Hard water leaves scale in a coffee machine's heater, so its lower end needs a plug that a technician can take out and refit. Datum: heater's axis; z = 0 at the flat bracket that closes against the plug from below.

- Heater tube: lower end at z = 2.3; sealing bore 33.7 across up to z = 13.3, with a flared mouth
- Mounting flange round the tube's end: bore 37.5, from z = 0 to 6.35
- Water inlet in the tube's side: lower edge at z = 14.6, to be kept open
- O-ring: silicone, 30 inside, 2 cord; squeeze 15 to 25%
- Pressure about 3 kPa
- With the bracket off, the plug must come out from below, even when scaled in, with nothing special
- Boiling water, descaling acid
- 3,000 a year

Pressure pushes on the plug with only 3 N, so sealing and removal shape it. I turn it from 304 stainless, which stands the acid and holds a thread that will be used hard.

The body is 33.5 across, 0.1 mm a side in the bore. A groove 30.5 across leaves 1.6 mm for the 2 mm cord: 20% squeeze. At 2.7 wide, the ring fills about three quarters of it and has room to swell. The top edge is chamfered to enter easily, and at 11 high the plug stays 3.6 mm below the inlet.

A 36.8 mm collar, 2 thick, sits between tube and bracket with 0.3 mm of play, so the plug can't travel.

For removal there is a blind M4 hole in the underside. Any M4 screw becomes the handle, and 3 mm of metal remains above the hole.

The model, in CadQuery:

```python
"""Heater bottom."""

from math import radians, tan
import cadquery as cq

COLLAR_D, COLLAR_H, PLUG_D, PLUG_H, PLUG_LEAD = 36.8, 2, 33.5, 11, 1
GROOVE_D, GROOVE_W, GROOVE_Z = 30.5, 2.7, 5  # for an O-ring 30 x 2
PULL_L, PULL_DRILL, PULL_DEPTH = 5, 3.3, 7  # an M4 screw in this hole draws the bottom out for descaling

plug, groove, core = PLUG_D / 2, GROOVE_D / 2, PULL_DRILL / 2
pull_hole = [(0, PULL_DEPTH + core * tan(radians(31))), (core, PULL_DEPTH), (core, PULL_L), (2, PULL_L), (2, 0)]  # M4

result = (
    cq.Workplane("XZ")
    .polyline([
        *pull_hole,
        (COLLAR_D / 2, 0),
        (COLLAR_D / 2, COLLAR_H),
        (plug, COLLAR_H),
        (plug, GROOVE_Z),
        (groove, GROOVE_Z),
        (groove, GROOVE_Z + GROOVE_W),
        (plug, GROOVE_Z + GROOVE_W),
        (plug, PLUG_H - PLUG_LEAD),
        (plug - 0.5, PLUG_H),
        (0, PLUG_H),
    ])
    .close()
    .revolve(360, (0, 0, 0), (0, 1, 0))
)
```
